A drive's sheet-steel tray, 1.0 mm thick, needs M3 threads for its four bottom mounting screws, but each screw axis lies only 1.15 mm inside the floor's edge, where the floor has an open slot 3.4 wide. Design the piece that lies on the floor and provides one thread. The screw enters up to 4 mm from the underside and is tightened to 0.5 N·m; the side wall is notched for 16 mm along the edge, nothing may pass its outer face 3.15 mm from the axis, and inboard a 3.9 mm coil spring runs along the edge, its centre 4.85 from the axis and 2.3 above the floor. Four per drive make 80,000 a year.

The floor cannot hold a thread so close to its edge, so the nut bridges the slot and rests on sound sheet at both ends. It is a plate 14 x 6.2 mm of the same 1.0 mm galvanised steel as the floor, so the two can be projection-welded. A flat underside would give the welding current no point to gather at, so the die presses two projections down from the plate, 2.5 mm across and 0.6 high, 4.5 mm to either side of the screw axis along the edge and 1 mm inboard of it, in the middle of the strip where nut and floor overlap. Level with the axis they would overhang the floor's edge by 0.1 mm. Welding melts them down until the nut lies on the floor. The nut has an inboard side, and the welding fixture must take it only that way round: a groove for the projections, 1 mm off the middle of its feed track, keeps out a nut that is turned.

The length fits the 16 mm notch with 1 mm to spare at each end. Half the width is 3.1 mm, just inside the 3.15 limit, and on the other side the plate stays below the curve of the spring.

One sheet thickness would give two turns of M3. The die therefore extrudes a collar 1.1 mm high and taps it, for 2.1 mm of thread. Tightening to 0.5 N·m pulls about 0.5 / (0.2 x 0.003) = 830 N, spread over four turns. Floor and nut together are 3.1 mm high, so a screw entering 4 mm uses the whole thread.

The part in CadQuery (millimetres):

```python
"""Floor nut."""

import cadquery as cq

CHASSIS_T = 1.0
COLLAR_H = 1.1
WELD_D = 2.5  # weld projections
WELD_H = 0.6
WELD_X = 4.5
WELD_Y = 1.0  # toward the inboard side

nut = (
    cq.Workplane("XY")
    .rect(14, 6.2)
    .extrude(CHASSIS_T)
    .edges("|Z")
    .fillet(1)
    .faces(">Z")
    .workplane(origin=(0, 0, 0))
    .circle((3 + CHASSIS_T) / 2)
    .extrude(COLLAR_H)
    .faces(">Z")
    .workplane(origin=(0, 0, 0))
    .hole(3)
)

for x in (-WELD_X, WELD_X):  # pressed down from the plate, with walls of 45 degrees
    weld = cq.Solid.makeCone(WELD_D / 2 - WELD_H, WELD_D / 2, WELD_H, cq.Vector(x, WELD_Y, -WELD_H))
    nut = nut.union(weld).cut(weld.translate(cq.Vector(0, 0, CHASSIS_T)))

result = nut
```
